A thin upright wall, 3 mm thick and 44 mm high, stands on a flat ring, also 3 mm thick, under a drone. Something small must tie the two together in the corner inside the wall. Take the line where the wall's inner face meets the ring's top as datum: the wall has a 3.4 mm hole 11 mm above it, and the ring one 6 mm inward, both in the same upright plane. The ring extends 14 mm inward from the wall, and a gimbal moves beyond its edge. Landing loads pass elsewhere, so this joint sees only rotor vibration and knocks. The screws go in from outside and from below. 80 a year.

Two faces at right angles, each with a thread, are all that the joint needs. A tab bent from 1.5 mm sheet would give an M3 thread only three turns, so it would need nuts, which are hard to reach once the gimbal hangs there. So it is a solid block of aluminium 6061-T6, milled to size, with both holes tapped in a jig.

It measures 12 mm inward, 10 mm along the wall and 16 mm high. The 12 mm keeps it 2 mm inside the ring's edge, clear of the gimbal.

Both M3 threads are 6.5 mm deep, so a screw 8 mm long that passes 3 mm of wall or ring has 5 mm of thread. The drilled hole from below ends 8 mm up; the one through the side passes above it with 1.5 mm of metal between them.

The part in CadQuery (millimetres):

```python
"""Collar block. Ties a wall to the ring; its origin lies on both"""

import cadquery as cq

PITCH = {2.5: 0.45, 3: 0.5, 4: 0.7, 5: 0.8}
COLLAR_BLOCK = (12, 10, 16)
COLLAR_BLOCK_SCREW_Z = 11


def drill(face, d, depth):
    return face.circle(d / 2).extrude(-depth)


def tap(face, d, depth):
    """A blind thread, drilled three pitches deeper."""
    thread = drill(face, d, depth)
    return thread.union(drill(face, d - PITCH[d], depth + 3 * PITCH[d]))


deep, wide, high = COLLAR_BLOCK
result = (
    cq.Workplane("XY")
    .box(deep, wide, high, centered=(False, True, False))
    .translate((-deep, 0, 0))
    .cut(tap(cq.Workplane("YZ", origin=(0, 0, COLLAR_BLOCK_SCREW_Z)), 3, 6.5))
    .cut(tap(cq.Workplane("YX", origin=(-deep / 2, 0, 0)), 3, 6.5))
)
```
